A 25 mm wide, 1.2 mm thick strap holds the instep on a leg cycle's pedal. Each end needs a link from the strap down to a pin beside the heel. Eighty links are used a year.

Datum: the pin's centre, measured along the link.

- Pin: 12 mm diameter, 14 mm long between two walls. The link swings on it and must not slide sideways. It may be fitted against either wall. Both walls end within 30 mm of the pin.
- A flat calf-support leg, 16 mm wide and 4 mm thick, crosses square to the link, centred 33 mm from the pin. It runs 4.5 mm from one wall and 5.5 mm from the other.
- That leg must be free to move at least 12 mm each way along the link, and be stopped before 20 mm each way.
- The strap is looped round the link's end, about 60 to 70 mm out, and must run without creasing.
- Pull: 280 N at worst.
- The link lies beside a shoe and bare hands.

The leg leaves only 4.5 mm beside one wall, so the link is 4 mm thick where they pass. Beyond the walls it swells to 6 mm, and at the head to 10 mm, for strength and as a stop. PA12 printing makes these steps in one piece.

At the pin, a 16 mm boss between the walls stops sideways sliding. At the full 14 mm it would leave a printed link no play to swing, so it is 13.8 mm long. The 0.2 mm of play still leaves the leg 0.3 mm clear of the link. The boss is also the leg's rear stop, after about 17 mm. The thicker head begins 55 mm out and stops the leg the other way, after about 14 mm.

The wall that the leg passes at 5.5 mm sets the head's height. A head 6 mm from that wall would catch the leg by only 0.5 mm, and the leg could ride over a 45 degree slope there. So the head stands 8 mm from the wall, with a square step at 55 mm, and catches the leg by 2.5 mm; beside the other wall it catches it by 3.5 mm. To pass the heads as it is fitted, the calf support must be held 4 mm to one side, where it has 4.5 mm of room. This is asked of the calf support's designer.

The strap turns round a 7 mm bar, 64 mm from the pin, in a 28 mm opening. As a simply supported beam under the full 280 N, the bar sees 280 x 28 / 8 / 33.7 = 29 MPa, against about 48 for the nylon. Radii of 1.5 mm blend it into prongs 5.5 mm wide.

The eye is 20 mm wide round a 12.5 mm hole. Its two 3.75 x 4 mm sides carry about 9 MPa.

The part in CadQuery (millimetres):

```python
"""Ear anchor. The link's back lies on z = 0."""

import math

import cadquery as cq

SHELL_W = 138
SHELL_WALL = 4
HEEL_W = 102
TRUNNION_D = 12
STRAP_W = 25
ANCHOR_HEAD, ANCHOR_STEM, ANCHOR_EYE, ANCHOR_FLARE, ANCHOR_CORNER = 39, 22, 16, (17, 9), 3  # the flare's ends lie so far under the bar
ANCHOR_T, ANCHOR_BAR, BAR_BLEND, SLOT_UNDER, PRONG_OVER = 12, 7, 1.5, 7, 6  # bar and prongs bear the 280 N of the drive's peak on a tight strap; the thickness is before the back is cut down
EAR_LINK_T, EAR_SWELL, EAR_BACK, EAR_STOP = 4, (30, 42), 2, 55  # the link is thin between the calf-support leg and either wall, its back swells by 2 beyond them, and its head is the leg's front stop
EAR_ANCHOR = 64
EAR_INSIDE = SHELL_W / 2 - SHELL_WALL
BOSS_PLAY = 0.2  # lets the link swing between the walls
ANCHOR_BOSS = EAR_INSIDE - HEEL_W / 2 - BOSS_PLAY


def anchor(length, eye):
    """A link about z = 0 whose stem runs along y and forks; a round bar for the strap is blended into both prongs."""
    slot, r = STRAP_W / 2 + BAR_BLEND, ANCHOR_BAR / 2
    half = [(eye / 2, 0), (ANCHOR_STEM / 2, length - ANCHOR_FLARE[0]), (ANCHOR_HEAD / 2, length - ANCHOR_FLARE[1]), (ANCHOR_HEAD / 2, length + PRONG_OVER)]
    link = (
        cq.Workplane("XY")
        .polyline(half + [(-x, y) for x, y in reversed(half)])
        .close()
        .extrude(ANCHOR_T / 2, both=True)
        .edges("|Z")
        .edges(">X or <X")
        .fillet(ANCHOR_CORNER)
    )
    gap = (
        cq.Workplane("XY")
        .box(2 * slot, 4 * SLOT_UNDER, 2 * ANCHOR_T)
        .edges("|Z")
        .fillet(BAR_BLEND)
        .translate((0, length + SLOT_UNDER, 0))
    )
    rise = r + BAR_BLEND
    bend = BAR_BLEND * math.sqrt(0.5)
    bar = (
        cq.Workplane("XY", origin=(0, length, 0))
        .moveTo(-slot - 1, 0)
        .lineTo(-slot - 1, rise)
        .lineTo(-slot, rise)
        .threePointArc((-STRAP_W / 2 - bend, rise - bend), (-STRAP_W / 2, r))
        .lineTo(STRAP_W / 2, r)
        .threePointArc((STRAP_W / 2 + bend, rise - bend), (slot, rise))
        .lineTo(slot + 1, rise)
        .lineTo(slot + 1, 0)
        .close()
        .revolve(360, (0, 0, 0), (1, 0, 0))
    )
    return link.cut(gap).union(bar)


link, proud = anchor(EAR_ANCHOR, ANCHOR_EYE + 4), (ANCHOR_T - EAR_LINK_T) / 2
back = (
    cq.Workplane("YZ")
    .polyline([(0, 0), (0, -proud), (2 * EAR_ANCHOR, -proud), (2 * EAR_ANCHOR, -EAR_BACK), (EAR_SWELL[1], -EAR_BACK), (EAR_SWELL[0], 0)])
    .close()
    .extrude(ANCHOR_HEAD, both=True)
)
front = (
    cq.Workplane("YZ")
    .polyline([(0, EAR_LINK_T), (EAR_STOP, EAR_LINK_T), (EAR_STOP, EAR_LINK_T + proud), (0, EAR_LINK_T + proud)])  # a square step, which the leg can't ride over
    .close()
    .extrude(ANCHOR_HEAD, both=True)
)
eye = cq.Workplane("XY").circle(ANCHOR_EYE / 2 + 2).extrude(EAR_LINK_T)
boss = cq.Workplane("XY").circle(ANCHOR_EYE / 2).extrude(ANCHOR_BOSS)  # spans the gap between the walls, and is the calf-support leg's rear stop

result = (
    link.translate((0, 0, EAR_LINK_T / 2))
    .cut(back)
    .cut(front)
    .union(eye)
    .union(boss)
    .faces(">Z")
    .workplane(origin=(0, 0, 0))
    .hole(TRUNNION_D + 0.5)
)
```
